Six screws fix a welding robot's lower arm to its shoulder drive, at the bottom of a deep pocket. A cover must keep spatter and dust off them, yet come away when a fitter needs the screws or the grease outlet between them.

- Seat: a round recess Ø144 mm with a flat floor in the arm's curved outer side, from about 2 to 12.5 mm deep, with the Ø122 pocket open in its floor.
- Four M4 threads in that floor, on a Ø132 circle, at 45° to the arm's length.
- Screws are M4 x 12.
- No load beyond knocks and a gasket's squeeze; the arm swings, so low weight helps.
- IP54.
- One per robot, 400 a year.

A flat disc is enough, because the recess has a flat floor. I cut it by laser from 4 mm 5052 sheet. It needs no bend, and no machining but the two threads named below; aluminium keeps weight off the moving arm.

The disc is Ø143, which leaves 0.5 mm all round in the recess for paint. It overlaps the Ø122 pocket by 10.5 mm, a good land for liquid gasket. At 4 mm it stays flat between four screws, and an M4 x 12 still has 8 mm of thread in the arm.

Where the recess is shallowest, its outer face stands about 2 mm out of the arm, so little is there to be caught. The 4.5 mm holes are plain, for button-head screws.

The gasket holds the disc down, and a 0.5 mm gap lets no lever under it. So it has two M4 threads right through, opposite each other on the Ø132 circle and midway between screw holes. They lie across the arm, where a key is clear of the conduit that runs along it. Two of the cover's own screws, turned into them, press on the recess's floor and raise the disc by up to 8 mm. Between each thread and the pocket 3 mm of land is left for the gasket, so they let nothing in, and a dab of grease keeps gasket and spatter out of them.

The part in build123d (millimetres):

```python
"""Shoulder cover."""

import math
from typing import NamedTuple
from build123d import *

FRONT = (1, 0, 0)
LEFT = (0, 1, 0)


class Cap(NamedTuple):
    pitch: float
    head: float  # across the head of an ISO 4762 screw, which is as high as its thread is wide
    key: float
    clear: float


METRIC = {3: Cap(0.5, 5.5, 2.5, 3.4), 4: Cap(0.7, 7, 3, 4.5), 5: Cap(0.8, 8.5, 4, 5.5), 6: Cap(1, 10, 5, 6.6),
          8: Cap(1.25, 13, 6, 9), 10: Cap(1.5, 16, 8, 11), 12: Cap(1.75, 18, 10, 13.5), 16: Cap(2, 24, 14, 18)}


class Seat(NamedTuple):
    """A round recess, sunk from a face, with a lead-in."""
    face: Plane
    d: float
    depth: float
    lead: float = 0.5


class Holes(NamedTuple):
    """Like holes in one face. kind: drill, ream or tap; head: a counterbore's diameter and depth."""
    face: Plane
    points: list
    d: float
    depth: float
    kind: str = "drill"
    through: bool = False
    head: tuple = ()
    fine: float = 0

    @property
    def pitch(self):
        return self.fine or METRIC[self.d].pitch

    @property
    def core(self):
        return round((self.d - self.pitch) * 10 + 0.01) / 10

    @property
    def drilled(self):
        return self.depth + 2.5 * self.pitch


def facing(x, y, z, way):
    """The face at a point that looks this way."""
    return Plane((x, y, z), x_dir=LEFT if way[0] else FRONT, z_dir=way)


def circle_of(count, pcd, start=0):
    turns = [math.radians(start + 360 * k / count) for k in range(count)]
    return [(pcd / 2 * math.cos(t), pcd / 2 * math.sin(t)) for t in turns]


LOW_COVER = Seat(facing(0, 222, 0, LEFT), 144, 15, 0)
LOW_COVER_TAPS = Holes(LOW_COVER.face.offset(-LOW_COVER.depth), circle_of(4, 132, 45), 4, 14, "tap", True)
LID_T = 4
LOW_COVER_JACKS = Holes(Plane.XY.offset(LID_T), circle_of(2, 132), 4, LID_T, "tap", True)  # two of the cover's screws lift it here; drilled 3.3 and tapped, drawn at the thread's full width


def disc(d):
    with BuildSketch() as outline:
        Circle(d / 2)
    return outline.sketch


def clearance(points, screw):
    """Cuts holes for screws out of the sketch that is being drawn."""
    add([Pos(*point) * disc(METRIC[screw].clear) for point in points], mode=Mode.SUBTRACT)


seat = LOW_COVER
taps = LOW_COVER_TAPS

with BuildPart() as cover:
    with BuildSketch():
        Circle(seat.d / 2 - 0.5)
        clearance(taps.points, taps.d)
        with Locations(*LOW_COVER_JACKS.points):
            Circle(LOW_COVER_JACKS.d / 2, mode=Mode.SUBTRACT)
    extrude(amount=LID_T)

result = cover.part
```
